Two halves of a pipe crawler are joined by a coil spring, and a pair of leads hangs beside it. This part holds the leads near their plug on the front half, so that a snag cannot pull the plug out. It also helps to clamp the coil.

Measured from an M2 screw that goes radially between two turns of the coil:
- Coil: 1.3 mm wire, 11.8 mm outside. The part must press on the wire on both sides of the screw.
- The plug sits over the screw, centred 11.3 mm from the coil's axis, and ends 2 mm behind it. Its underside is 9.8 mm from the axis.
- Leads: in a sleeve 4.4 mm wide and 3.2 mm high, from 9.5 mm behind the screw on, in line with the plug.
- A 1.8 mm wide tie holds the sleeve and must not slip off rearward.
- The coil must bend freely below.
- Snag: 5 N outward at the tie. Five a year.

The part has to be low under the plug and high under the leads, so it is a strip with a joggle. The foot lies on the coil, with a 2.2 mm hole for the screw and 2 mm of heel ahead of it, so it bears on the turns either side. From 3.6 mm on, two 30° bends lift the strip by 2.8 mm. The leads then run 5.9 + 2.8 + 0.8 + 1.6 = 11.1 mm from the axis, within 0.2 mm of the plug's line, and the coil can bend below.

I use 0.8 mm stainless 304, laser-cut and bent. The strip is 4.4 mm wide, like the sleeve, and ends 15.5 mm behind the screw. There it widens to 7 mm, and these ears keep the tie on.

The 5 N act about 11 mm from the edge of the screw's head: 55 Nmm on a section of 4.4 × 0.8 mm is about 118 MPa. That springs back.

CAD program (build123d, mm):

```python
"""Link bracket. Its foot clamps the coil's first two turns to the crawler's front half, and its joggle lifts the link (the pair of leads) clear of the coil, in line with the plug.
X points rearward from the screw. Z points outward from the foot's underside, which lies on the coil, 5.9 mm from the coil's axis."""

import math
from build123d import *

EDGE = 0.2
POWER_LEAD_D, SIGNAL_LEAD_D = 1.2, 1.6
BRACKET_T, BRACKET_HEEL, BRACKET_FOOT, BRACKET_L, BRACKET_RISE, BRACKET_BEND = 0.8, 2, 3.6, 15.5, 2.8, 30  # the link's bracket, from its screw
BRACKET_EARS = 7
BRACKET_EAR_L = 1.5
GRIP_WALL = 0.8
SADDLE_CLEAR = 2.2
CHANNEL_W = POWER_LEAD_D + SIGNAL_LEAD_D + 2 * GRIP_WALL
BRACKET_RUN = BRACKET_RISE / math.tan(math.radians(BRACKET_BEND))


def bracket_outline(length):
    """From the screw's hole along +X; the ears at its end keep the tie on."""
    with BuildSketch() as outline:
        with Locations((length, 0)):
            RectangleRounded(length + BRACKET_HEEL, CHANNEL_W, 2 * EDGE, align=(Align.MAX, Align.CENTER))
            RectangleRounded(BRACKET_EAR_L, BRACKET_EARS, 2 * EDGE, align=(Align.MAX, Align.CENTER))
    return outline.sketch


low, high = BRACKET_T / 2, BRACKET_T / 2 + BRACKET_RISE
with BuildPart() as bracket:
    with BuildSketch(Plane.XZ):
        with BuildLine():
            FilletPolyline((-BRACKET_HEEL, low), (BRACKET_FOOT, low), (BRACKET_FOOT + BRACKET_RUN, high), (BRACKET_L, high), radius=1.5 * BRACKET_T)
        trace(line_width=BRACKET_T)
    extrude(amount=BRACKET_EARS, both=True)
    extrude(bracket_outline(BRACKET_L), BRACKET_L, both=True, mode=Mode.INTERSECT)
    Hole(SADDLE_CLEAR / 2)

result = bracket.part
```
